Power enters a servo motor through a receptacle on its top, and this part holds it. Datum: the middle of a flat, bare seat, 83.4 mm square; x to the rear, y away from the plug side.
- Four M4 threads at (±35.5, ±35.5); a 1.5 mm rubber gasket seals the joint.
- Receptacle: points to -y, with a 35.95 mm stub 10 mm long and a 42 mm collar with an O-ring. A conical seat 4.85 mm behind its face, on the rear side, takes an M5 set screw, which is fitted with thread lock and sealant.
- Its pins reach 18 mm behind the face. Three 3.6 mm leads rise to them from an opening 20 x 56 centred at (10, 4), with loops of 12 mm radius.
- An earth screw at (-13, -26) stands 7 mm high.
- The part must be earthed through the seat. At most 75 mm high. IP65. 2,000 a year.

The leads need height for their loops only in the middle, so a round-topped hood, 50 mm high, stands on a low base 83 mm square. Pressure die casting in A380 gives both with 3.5 mm walls at 2,000 a year.

The receptacle's axis lies 25 mm above the seat. The hood's front is 10 mm thick to hold the full stub. A slide cores the hole, and boring brings it to 36 H8. A tapped M5 hole from the rear side, 5 mm behind the face, takes the set screw in 7 mm of wall. It lies 0.15 mm deeper than the conical seat, so the screw draws the collar and its O-ring against the hood. Its thread opens into the bore behind the O-ring, so IP65 needs the sealant on the screw.

The gasket's bed is 1.2 mm deep, so the rubber is squeezed by 0.3. The outer lip and the pads round the four screws stay bare and seat on metal; they fix the squeeze and carry the earth connection.

The base is opened up round the screw bosses, which leaves room for the leads and the earth screw. Screw wells are cored.

The model, in build123d:

```python
"""Connector housing."""

from math import cos, radians, sin, tan
from build123d import *

CAST_DRAFT = 2
CLEARANCE = {3: 3.4, 4: 4.5, 5: 5.5, 8: 9}
RIM_W, LIP_W, LID_SEAT = 5, 1.5, 3.8
GASKET_ROOM = 1.2
DIE_DRAFT, CORE_DRAFT, COUNTERBORE_D = 1.5, 3, 8
BASE_W = 83
BASE_T = 8
BASE_R = 3
BASE_SCREW = 35.5
HOOD_R, HOOD_AXIS = 25, 25
HOOD_WALL, HOOD_FRONT = 3.5, 10
STUB_D = 36
LOCK_D = 5
LOCK_AT = 5


def slope(angle):
    return tan(radians(angle))


def polar(radius, angle):
    return radius * cos(radians(angle)), radius * sin(radians(angle))


def square(half):
    return [(half, half), (-half, half), (-half, -half), (half, -half)]


def turned(points, angle):
    c, s = polar(1, angle)
    return [(x * c - y * s, x * s + y * c, *r) for x, y, *r in points]


def outline(points, plane=Plane.XY):
    """A sketch through the points, with the corners rounded that have a radius."""
    with BuildSketch(plane) as sketch:
        with BuildLine():
            Polyline(*[p[:2] for p in points], close=True)
        make_face()
        for x, y, radius in (p for p in points if len(p) > 2):
            fillet(sketch.vertices().sort_by_distance((x, y, 0))[0], radius)
    return sketch.sketch


def section(points):
    return outline(points, Plane.XZ)


def drafted(points, height, angle, top_radius=0):
    """An upright prism whose sides lean in."""
    with BuildPart() as prism:
        extrude(outline(points), height)
        draft(prism.faces().filter_by(Axis.Z, reverse=True), Plane.XY, angle)
        if top_radius:
            fillet(prism.faces().sort_by(Axis.Z)[-1].edges(), top_radius)
    return prism.part


def facing(origin, way):
    return Location(Plane(origin, z_dir=way))


def eared(half, screw, boss, nook=1.5):
    """A square opening whose corners give way to the screw bosses."""
    ear = screw - boss
    return [p for k in range(4) for p in turned([(half, ear, nook), (ear, ear, boss - 1), (ear, half, nook)], 90 * k)]


def screw_well(top):
    """A cored counterbore and clearance hole for an M4 cap screw."""
    r, well = CLEARANCE[4] / 2, COUNTERBORE_D / 2
    with BuildPart() as hole:
        revolve(section([(0, 0), (r + LID_SEAT * slope(CORE_DRAFT), 0), (r, LID_SEAT), (well, LID_SEAT),
                         (well + (top - LID_SEAT) * slope(CORE_DRAFT), top), (0, top)]), Axis.Z)
    return hole.part


BASE_PAD = 4.5
BASE_OPENING = eared(BASE_W / 2 - RIM_W, BASE_SCREW, BASE_PAD + 4)


def arch(radius, angle, front, back):
    """The hood or its hollow: a round-topped vault along y, with draft on its sides and back."""
    top = HOOD_AXIS + radius
    foot = radius / cos(radians(angle)) + HOOD_AXIS * slope(angle)
    with BuildPart() as vault:
        with BuildSketch(Plane.XZ):
            with BuildLine():
                x, z = polar(radius, angle)
                Polyline((x, HOOD_AXIS + z), (foot, 0), (-foot, 0), (-x, HOOD_AXIS + z))
                ThreePointArc((-x, HOOD_AXIS + z), (0, top), (x, HOOD_AXIS + z))
            make_face()
        extrude(amount=BASE_W, both=True)
        lean = (top + 1) * slope(angle)
        ends = [(front[0], 0), (back, 0), (back - lean, top + 1), (front[0] + lean * front[1], top + 1)]
        extrude(outline(ends, Plane.YZ), BASE_W, both=True, mode=Mode.INTERSECT)
    return vault.part


def connector_housing_body():
    """The hood on its base, without the hole for the receptacle."""
    half = BASE_W / 2
    lean = BASE_T * slope(DIE_DRAFT)
    with BuildPart() as hood:
        extrude(outline([(-half, 0), (half, 0), (half - lean, BASE_T), (-half, BASE_T)], Plane.YZ), half, both=True)
        extrude(outline([(-half, 0), (half, 0), (half - lean, BASE_T), (lean - half, BASE_T)], Plane.XZ), half, both=True, mode=Mode.INTERSECT)
        fillet(hood.edges().filter_by(Plane.XY, reverse=True), BASE_R)
        add(arch(HOOD_R, DIE_DRAFT, (-half, 0), half))
        roots = hood.edges().filter_by(Axis.Y).filter_by_position(Axis.Z, BASE_T, BASE_T).filter_by_position(Axis.X, -HOOD_R - 2, HOOD_R + 2)
        fillet(roots, 2.5)
        fillet(hood.edges().filter_by_position(Axis.Z, BASE_T - 0.1, 2 * HOOD_R).filter_by(lambda e: max(abs(e.center().X), abs(e.center().Y)) > half - 2), 1)
        add(arch(HOOD_R - HOOD_WALL, CAST_DRAFT, (HOOD_FRONT - half - 1, 1), half - RIM_W - 0.5), mode=Mode.SUBTRACT)
        add(drafted(BASE_OPENING, BASE_T - HOOD_WALL, CORE_DRAFT, 0.8), mode=Mode.SUBTRACT)
        extrude(outline(eared(half - LIP_W, BASE_SCREW, BASE_PAD)), GASKET_ROOM, mode=Mode.SUBTRACT)  # the gasket's bed
        with Locations(*square(BASE_SCREW)):
            add(screw_well(BASE_T), mode=Mode.SUBTRACT)
    return hood.part


LOCK_HOLE = (HOOD_R, LOCK_AT - BASE_W / 2, HOOD_AXIS)

with BuildPart() as hood:
    add(connector_housing_body())
    with Locations(facing((0, -BASE_W / 2, HOOD_AXIS), (0, -1, 0))):
        Hole(STUB_D / 2, HOOD_FRONT + 2)
    with Locations(facing(LOCK_HOLE, (1, 0, 0))):
        Hole(LOCK_D / 2, HOOD_R / 2)

result = hood.part
```
